Inside a handheld fibre tester, spare fibre and its joints need a home behind the main board. Datum: the board's rear face, midway between two 2.4 mm screw holes at x ±18; y points to the ports, depth runs away from the board.

To be held: two tubes 3 x 35, three splice sleeves 2.4 x 25, and several turns of 0.9 mm fibre, never bent below 15 mm radius.

Three optical cans, 6 mm in diameter, lie along x on the board and must be kept against it: at y −18 and −24.3 (x −8 to 8), and at y 21.2 (x −9 to 7). A metal cover 7 mm high occupies x −36 to −8, y 13.2 to 29.2. The port's fibre arrives from +y near x −15, at depth 9.7.

Free room: y −35 to 40; a battery begins at depth 17.7 and must not be touched. The tester may be dropped 1 m. Quantity: 8,000 yearly.

The 15 mm bend limit sets the plan: two spools of 15.5 mm radius, on the two screw holes. Half the fibre's thickness brings the tightest turn to about 16 mm. The spools are 36 mm apart, so the 35 mm tubes lie on straight runs.

PC-ABS V0 is moulded with a 1.5 mm floor at depth 13.7 to 15.2, which leaves 2.5 mm to the battery. A rim encloses an 11 mm wide lane and opens where the port's fibre enters.

Two rows of combs, 2 mm thick, do two jobs. Round grooves near the floor take tubes and sleeves, which are glued in, as the grooves are open towards the board. Saddles at the top hold the three cans against the board.

Eight tabs, 1.2 mm thick, keep the turns down. They end at depth 7.5, clear of the metal cover. Each has a window beneath it in the floor, so the mould forms it without a slide. Posts in the spools' centres reach the board and take its screws.

CAD program (CadQuery, mm):

```python
"""Fibre tray, drawn about the tester's origin: the brief's datum lies at x -17, y -12, z 7.2, and depth runs along -z."""

import math

import cadquery as cq

SHUT_OFF = 3
RIB = 1.5
BOSS = 5
PILOT = 1.75
BAY_X = 32.5
OTDR_AT = (-BAY_X, -2.5)
BOARD_Z = 7.2
TRAY_AT, TRAY_SPAN, SPOOL_R, TRAY_R, TRAY_Z, TRAY_T, TRAY_TOP = (-17, -12), 36, 15.5, 28, -8, 1.5, -1.5
SPOOLS = [(TRAY_AT[0] + s * TRAY_SPAN / 2, TRAY_AT[1]) for s in (-1, 1)]
TAB, RIM_TABS, SPOOL_TABS = (4.5, 5, 1.2), (-50, 0), (-25, 25)
COMBS, TUBE_LANES, SLEEVE_LANES = (-22.5, -12), (-30, -36.3), (5.7, 9.2, 12.7)
TUBE, SLEEVE = (3, 35), (2.4, 25)
DIODE_D = 6
LASERS, APD_AT = [(-9, y) for y in TUBE_LANES], (-26, SLEEVE_LANES[1])


def grown(size, by):
    return size[0] + 2 * by, size[1] + 2 * by


def outline(at, span, r, z):
    """A slot of radius r with its ends span apart, or a circle if span is 0."""
    plane = cq.Workplane("XY", origin=(*at, z))
    return plane.slot2D(span + 2 * r, 2 * r) if span else plane.circle(r)


def fence(at, span, r, z0, z1, thick=RIB, draft=1):
    """A drafted rib round the inside of an outline, from its root at z0 to z1."""
    rib = outline(at, span, r, z0).extrude(z1 - z0, taper=draft)
    return rib.cut(outline(at, span, r - thick, z1).extrude(z0 - z1, taper=draft))


def bosses(spots, z0, z1, d=BOSS, hole=PILOT, floor=0.1):
    """Screw bosses from z0 to z1, cored down to a floor over z0."""
    posts = cq.Workplane("XY", origin=(0, 0, z0)).pushPoints(spots).circle(d / 2).extrude(z1 - z0, taper=0.5)
    cores = (
        cq.Workplane("XY", origin=(0, 0, z1))
        .pushPoints(spots)
        .circle(hole / 2)
        .extrude(z0 - z1 + floor, taper=0.5)
    )
    return posts.cut(cores)


def turned(x, y, angle):
    return cq.Location((x, y, 0), (0, 0, 1), angle)


def tab_places():
    """The roots of the tabs on rim and spools, each with its x across the fibre's track."""
    rim = [turned(0, 0, a) * turned(TRAY_R - RIB, 0, 180) for a in RIM_TABS]
    hub = [turned(0, 0, a) * turned(SPOOL_R - 0.35, 0, 0) for a in SPOOL_TABS]
    return [turned(*spool, turn) * place for spool, turn in zip(SPOOLS, (180, 0)) for place in rim + hub]


def tab_window():
    """The window under a tab, widening downwards through the floor."""
    depth = TRAY_TOP - TRAY_Z + 1
    spread = depth * math.tan(math.radians(SHUT_OFF))
    return (
        cq.Workplane("XY", origin=(TAB[0] / 2, 0, TRAY_Z - 1))
        .rect(*grown(TAB, 0.05 + spread))
        .extrude(depth, taper=SHUT_OFF)
    )


floor = TRAY_Z + TRAY_T
lanes = [(y, TUBE[0]) for y in TUBE_LANES] + [(y, SLEEVE[0]) for y in SLEEVE_LANES]
seat = BOARD_Z - DIODE_D / 2

# Combs hold the tubes
comb_y = (TRAY_R + SPOOL_R - 1) / 2
tray = (
    cq.Workplane("XY", origin=(0, 0, floor))
    .pushPoints([(x, TRAY_AT[1] + s * comb_y) for x in COMBS for s in (-1, 1)])
    .rect(2, TRAY_R - SPOOL_R + 0.6)
    .extrude(seat - 1.7 - floor, taper=0.5)
)
lean = 12 * math.tan(math.radians(1))
for y, d in lanes:
    lane = cq.Workplane("YZ", origin=(0, y, floor + d / 2 + 0.05))
    top = (d + 0.5) / 2
    root = top - lean
    tray = tray.cut(lane.circle(d / 2 + 0.02).extrude(-30))
    lane = cq.Workplane("YZ", origin=(0, y, floor + d / 2 + 0.05))
    tray = tray.cut(lane.polyline([(-root, 0), (root, 0), (top, 12), (-top, 12)]).close().extrude(-30))
tray = tray.cut(
    cq.Workplane("YZ")
    .pushPoints([(y, seat) for _, y in (*LASERS, APD_AT)])
    .circle(DIODE_D / 2)
    .extrude(-30)
)

tray = tray.union(outline(TRAY_AT, TRAY_SPAN, TRAY_R, TRAY_Z).extrude(TRAY_T))
entry = cq.Workplane("XY", origin=(OTDR_AT[0] - 10, TRAY_AT[1] + TRAY_R - 7, floor)).box(14, 10, 6, centered=False)
tray = tray.union(fence(TRAY_AT, TRAY_SPAN, TRAY_R, floor, TRAY_TOP).cut(entry))
for spool in SPOOLS:
    tray = tray.union(fence(spool, 0, SPOOL_R, floor, TRAY_TOP, RIB + 0.3))

# Staggered tabs hold the spare turns down, each over a window in the floor
tab = (
    cq.Workplane("XY", origin=(TAB[0] / 2 - 0.6, 0, TRAY_TOP))
    .placeSketch(cq.Sketch().rect(TAB[0] + 1.2, TAB[1]).vertices().fillet(0.5))
    .extrude(TAB[2], taper=1)
)
window = tab_window()
for place in tab_places():
    tray = tray.union(cq.Workplane(obj=tab.val().moved(place)))
for place in tab_places():
    tray = tray.cut(cq.Workplane(obj=window.val().moved(place)))
tray = tray.union(bosses(SPOOLS, floor, BOARD_Z))

result = tray
```
